- A contrasting kick band along the bottom of a round robot's front cover, and another at the rear.
- The cover is 3 mm plastic with an outer radius of 253 mm. Measure heights from its bottom edge and angles from its middle.
- The cover ends at 58° each side. The neighbouring bands start there after a 0.6 mm gap. Their top edge is 40.6 mm up at that point and rises about 1 in 6 away from the middle; the line should run on smoothly.
- At the rear, a charging block begins 57 mm up.
- It may stand out 3 mm at most.
- It meets shoes, mops and disinfectant.
- 300 a year.

The cover behind carries the knocks, so this band needs colour and a clean edge more than stiffness. I use 1 mm ABS, cut flat, bent hot and painted, then bonded over its whole back. It adds 1 mm to the radius, and the same plastic as the cover bonds well and grows with it in heat.

The inner radius is 253.05 mm, which leaves 0.05 mm for adhesive. Each end stops 0.3 mm short of the 58° seam, so two bands make the 0.6 mm gap.

The top edge is one smooth curve: 18 mm high in the middle and 40.6 mm at the ends, where it meets its neighbours at the same height and slope. It stays well under the charging block, so the same piece serves front and rear. Because it curves in one direction only, a flat blank and a round former are enough.

The model, in OpenSCAD:

```openscad
// End skirt.

$fn = 720;

SKIN_R = 253;
SEAM = 0.6;
BOND = 0.05;
SEAM_ANGLE = 58;
SKIRT_T = 1;
SKIRT_LOW = 18;
SKIRT_RISE = 37;

// A piece of a cylinder's wall that reaches that angle to each side of +x.
module curved_wall(r0, r1, z0, z1, angle) {
    rotate([0, 0, -angle])
        rotate_extrude(angle = 2 * angle)
            polygon([[r0, z0], [r1, z0], [r1, z1], [r0, z1]]);
}

// A length of the skirt whose middle lies that many degrees from the front; it rises toward the sides.
module skirt(middle, half_angle) {
    r = SKIN_R + BOND;
    steps = 120;
    angles = [for (k = [-steps:steps]) (half_angle + 2) * k / steps];
    edge = [for (a = angles) [r * sin(a), SKIRT_LOW + SKIRT_RISE * pow(abs(sin(middle + a)), 3)]];
    side = r * sin(half_angle + 2);

    intersection() {
        curved_wall(r, r + SKIRT_T, 0, SKIRT_LOW + SKIRT_RISE + 1,
                    half_angle - SEAM / 2 / SKIN_R * 180 / PI);
        rotate([90, 0, 90])
            linear_extrude(SKIN_R + 5)
                polygon(concat(edge, [[side, -1], [-side, -1]]));
    }
}

skirt(0, SEAM_ANGLE);
```
